The stem joins a bellows suction cup to the rod of an air cylinder and feeds the cup with vacuum. Distances are from the face that meets the rod's lock nut.

- The rod's M5 thread enters 4.8 mm. The nut is 8 mm across flats.
- The silicone cup has a neck bore of 6.7 mm, 5 mm long, that widens to 10.4 mm inside. It must stay on in use and pull off by hand.
- Vacuum of 0.6 bar arrives from the side through an M5 hose fitting on an 8 mm sealing washer. The fitting's thread enters 4 mm.
- The cup's face is 32.5 mm beyond the start of its neck and takes 13.7 N in any direction.
- A spanner must hold the stem while the nut is locked.
- 800 a year.

Hexagon bar, 12 mm across flats, gives the spanner its grip and the side fitting a flat to seal on without any milling of the outside. The flat is 6.9 mm wide, so the washer overhangs it slightly but keeps nearly 1 mm of seat all round the port. Brass C360 suits the small threads, and nickel plating protects it.

The port sits 7.8 mm up. Its lower edge is then at 5.3 mm, just past the rod's tip, so the rod cannot block it. The sealing washer's upper edge reaches 11.8 mm, which sets the body's length at 12.3 mm.

The cup is stretched over a nipple with a 7 mm neck, 5 mm long. An 8.2 mm head behind the neck holds it, and the head tapers to 6 mm so that the silicone slides on. A 3 mm airway runs down the middle to the port. It also opens into the rod's thread, so that joint has to be sealed with thread lock.

CAD program (FreeCAD, mm):

```python
"""Cup stem."""

import math
import FreeCAD as App
import Part
from FreeCAD import Vector

PITCH = {3: 0.5, 4: 0.7, 5: 0.8, 6: 1, 12: 1}
DRILL_POINT = 140
EDGE = 0.5
PORT = 5  # every air port is M5
ROD_THREAD = 5
HEX = 12
STEM_NOSE_D, STEM_NOSE, STEM_L, STEM_PORT_Z = 8, 2, 12.3, 7.8
STEM_TAP, STEM_DRILL, STEM_PORT_TAP, STEM_PORT_DRILL = 6.5, 8.5, 7.2, 9
NIPPLE_D, NIPPLE_NECK, NIPPLE_HEAD_D, NIPPLE_TIP_D, NIPPLE_HEAD, AIRWAY = 7, 5, 8.2, 6, 2.5, 3


def drill(piece, at, along, d, depth, point=False):
    """Cuts a hole into the piece in hand, with the drill's point if asked."""
    tool = Part.makeCylinder(d / 2, depth, at, along)
    if point:
        tip = d / 2 / math.tan(math.radians(DRILL_POINT / 2))
        tool = tool.fuse(Part.makeCone(d / 2, 0, tip, at + along * depth, along))
    return piece.cut(tool)


def tap_blind(piece, at, along, d, thread, depth):
    piece = drill(piece, at, along, d, thread)
    return drill(piece, at, along, d - PITCH[d], depth, point=True)


def hexagon(flats):
    """Its flats face +y and -y."""
    radius = flats / math.sqrt(3)
    points = [Vector(radius * math.cos(math.radians(a)), radius * math.sin(math.radians(a)), 0) for a in range(0, 360, 60)]
    return Part.Face(Part.makePolygon(points + points[:1]))


def corners(flats):
    """The radius over a hexagon's corners."""
    return round(flats / math.sqrt(3) + 0.05, 2)


def nipple(z):
    """The nipple that a cup is stretched over, from its root at z."""
    neck = z + NIPPLE_NECK
    root = Part.makeCylinder(NIPPLE_D / 2, NIPPLE_NECK, Vector(0, 0, z))
    rim = Part.makeCylinder(NIPPLE_HEAD_D / 2, EDGE, Vector(0, 0, neck))
    tip = Part.makeCone(NIPPLE_HEAD_D / 2, NIPPLE_TIP_D / 2, NIPPLE_HEAD - EDGE, Vector(0, 0, neck + EDGE))
    return root.multiFuse([rim, tip])


top = STEM_L + NIPPLE_NECK + NIPPLE_HEAD
nose = Part.makeCone(STEM_NOSE_D / 2, corners(HEX), STEM_NOSE)
body = Part.makeCylinder(corners(HEX), STEM_L - STEM_NOSE, Vector(0, 0, STEM_NOSE))
stem = nose.fuse(body).common(hexagon(HEX).extrude(Vector(0, 0, STEM_L)))
stem = stem.fuse(nipple(STEM_L)).removeSplitter()
stem = tap_blind(stem, Vector(0, 0, 0), Vector(0, 0, 1), ROD_THREAD, STEM_TAP, STEM_DRILL)
stem = drill(stem, Vector(0, 0, top), Vector(0, 0, -1), AIRWAY, top)
stem = tap_blind(stem, Vector(0, -HEX / 2, STEM_PORT_Z), Vector(0, 1, 0), PORT, STEM_PORT_TAP, STEM_PORT_DRILL)

result = stem.removeSplitter()
Part.show(result)
```
